Please design the idler wheel for a tracked pool cleaner. Four carry each machine, so we need 120,000 a year.

Datum: the shoulder on the fixed 12 mm stub axle, measuring outward. Two ball bearings, 12 x 21 x 5 mm, sit on the axle at 0 to 5 and 15.2 to 20.2 mm. A 15 mm washer at 20.5 mm holds the outer one by its inner ring, with 0.3 mm of end play.

A rubber track 30.5 mm wide, centred at 15.5 mm, wraps the wheel at 72 mm diameter. Its inner teeth are 24.3 mm wide and 3.4 mm high, and must pass freely but keep the track from wandering.

A 29 mm cap closes the hub from 20.2 mm outward. Two opposite barbs, 5.2 mm wide, reach 15 mm radius and catch at 22.4 mm. A guard passes 31.4 mm from the datum, over the rim beyond 34 mm radius.

The track pulls with up to 70 N at 35 rpm, in sandy, chlorinated water.

The track needs a smooth seat at 72 mm and a channel for its teeth. I cut a groove 25.4 mm wide at the mouth and 4.1 mm deep between two flanges. The teeth clear its floor by 0.7 mm, and the flanges steer them with about 0.5 mm a side.

Acetal suits it: it takes up little water and slides well against the rubber. Chlorine is its weak spot: at a pool's usual 1 to 3 mg/l the attack is slow, but the cleaner must come out before a shock dose. At 120,000 a year it is moulded, with two slides for the groove.

A solid wheel would sink and cool slowly, so seven spokes, 24 mm deep, join a 2.6 mm rim to the hub. The windows between them go right through, so sand washes out.

The bearing seats are 20.96 mm for 21 mm races, a light press, and each opens to its own end of the hub. Behind the cap's seat two windows reach in from the back. They leave a ledge for each barb without another slide. The face stays at 31 mm, 0.4 mm inside the guard. But the end play of 0.3 mm can leave only 0.1 mm, and moulded parts vary by more, so ribs or a lug that reached under the guard might rub. The ribs that run out over the rim, and the point of the one drop-shaped lug between two of them, therefore end at 33.5 mm radius, 0.5 mm short of the guard. The rim under the guard lies at 30.4 mm and keeps 0.7 mm when the end play is taken up.

The model, in build123d:

```python
"""Wheel. An idler with a star of spokes, on two ball bearings; the track's teeth pass through the groove in its rim."""

import math
from build123d import *

CUT = Mode.SUBTRACT
DRAFT = 1
SIDES = (1, -1)  # +y and -y, where the cap's two barbs catch
AXLE_END = 192
WHEEL_R, WHEEL_X, WHEEL_W, SPOKES = 36, 171.5, 31, 7
RIM_R, GROOVE_R, FLANGE_W, SPOKE_DEPTH, SPOKE_RIB = 29.3, 31.9, 3.2, 24, 0.6
RIB_END = 33.5  # the radius where all that stands above the rim ends, short of the guard
CAP_R, CAP_SEAT, CAP_BARB = 14.5, AXLE_END - WHEEL_X - 0.3, 2.2
BEARING_W = 5
SEAT_R = 10.48


def polar(r, angle, at=(0, 0)):
    return (at[0] + r * math.cos(math.radians(angle)), at[1] + r * math.sin(math.radians(angle)))


def outline(points, plane=Plane.XY):
    """A face from its corners: (u, v), or (u, v, radius)."""
    if sum(a[0] * b[1] - a[1] * b[0] for a, b in zip(points, [*points[1:], points[0]])) < 0:
        points = points[::-1]
    face = Face(Wire.make_polygon([p[:2] for p in points]))
    for p in points:
        if len(p) > 2:
            face = face.fillet_2d(p[2], [face.vertices().sort_by_distance((*p[:2], 0))[0]])
    return plane * face


def profile(points):
    """A half section (radius, z), to revolve about Z."""
    return outline(points, Plane.XZ)


def oblong(u0, u1, v0, v1, plane=Plane.XY, r=0):
    return outline([(u, v, r) if r else (u, v) for u, v in ((u0, v0), (u1, v0), (u1, v1), (u0, v1))], plane)


def at_z(z):
    return Plane.XY.offset(z)


def peg(at, way, d, length, draft=0.5):
    """A pin, boss or hole that narrows from its root by the draft."""
    plane = Plane(at, z_dir=way)
    return Solid.make_cone(d / 2, d / 2 - length * math.tan(math.radians(draft)), length, plane) if draft else Solid.make_cylinder(d / 2, length, plane)


def barb_windows():
    """They reach through from the wheel's back, and leave a ledge for each barb of the cap"""
    return [Solid.extrude_taper(oblong(-3.5, 3.5, s * 12.9, s * (CAP_R + 0.9), at_z(CAP_SEAT + CAP_BARB)), (0, 0, -CAP_SEAT), -0.5) for s in SIDES]


back, half = WHEEL_W - SPOKE_DEPTH, 180 / SPOKES
seat, face = CAP_SEAT, WHEEL_W - SPOKE_RIB
with BuildPart() as wheel:
    revolve(profile([(RIM_R + 0.4, 0), (WHEEL_R, 0), (WHEEL_R, FLANGE_W - 0.4), (GROOVE_R, FLANGE_W), (GROOVE_R, WHEEL_W - FLANGE_W), (WHEEL_R, WHEEL_W - FLANGE_W + 0.4), (WHEEL_R, face, 0.4),
                     (RIM_R - 1, face), (RIM_R - 3, WHEEL_W), (0, WHEEL_W), (0, 0), (12.4, 0), (12.6, seat - 2.8), (14.5, seat - 2.8), (14.7, back), (RIM_R, back)]), Axis.Z)
    rib = Solid.extrude_taper(oblong(RIM_R - 4, RIB_END, -1.1, 1.1, at_z(face)), (0, 0, SPOKE_RIB), 20)  # each spoke runs out over the rim
    add([rib.rotate(Axis.Z, 2 * half * k) for k in range(SPOKES)])
    with BuildSketch(at_z(back), mode=Mode.PRIVATE) as window:
        with BuildLine():
            corners = [polar(RIM_R, 2.3), polar(23, 3.2), polar(23, 2 * half - 3.2), polar(RIM_R, 2 * half - 2.3)]
            Line(*corners[:2])
            ThreePointArc(corners[1], polar(17.4, half), corners[2])
            Line(*corners[2:])
            ThreePointArc(corners[3], polar(RIM_R, half), corners[0])
        make_face()
    small = window.sketch_local.face()
    through = Solid.make_loft([(at_z(back) * small).outer_wire(), at_z(WHEEL_W) * small.outer_wire().offset_2d(0.25, Kind.INTERSECTION)])
    eye = Solid.extrude_taper(outline([(20.8, 0), (16.7, 2.7), (16.7, -2.7)], at_z(WHEEL_W)), (0, 0, 2.2 - SPOKE_DEPTH), DRAFT)
    add([cutter.rotate(Axis.Z, 2 * half * k) for k in range(SPOKES) for cutter in (through, eye)], mode=CUT)
    at = (*polar(RIM_R - 0.1, half), WHEEL_W)  # a drop-shaped lug with an eye, between two spokes
    add([peg(at, (0, 0, -1), 4.8, SPOKE_DEPTH, -0.5), Solid.extrude(outline([(RIB_END, 0), (RIM_R + 0.9, 2.1), (RIM_R + 0.9, -2.1)], at_z(face)), (0, 0, SPOKE_RIB)).rotate(Axis.Z, half)])
    add(peg(at, (0, 0, -1), 2.2, 6), mode=CUT)
    revolve(profile([(0, 0), (SEAT_R + 0.4, 0), (SEAT_R, 0.4), (SEAT_R, BEARING_W), (9.3, BEARING_W), (9.45, seat - BEARING_W), (SEAT_R, seat - BEARING_W), (SEAT_R, seat - 0.4), (SEAT_R + 0.4, seat),
                     (CAP_R + 0.1, seat), (CAP_R + 0.25, WHEEL_W), (0, WHEEL_W)]), Axis.Z, mode=CUT)
    add(barb_windows(), mode=CUT)

result = wheel.part
```
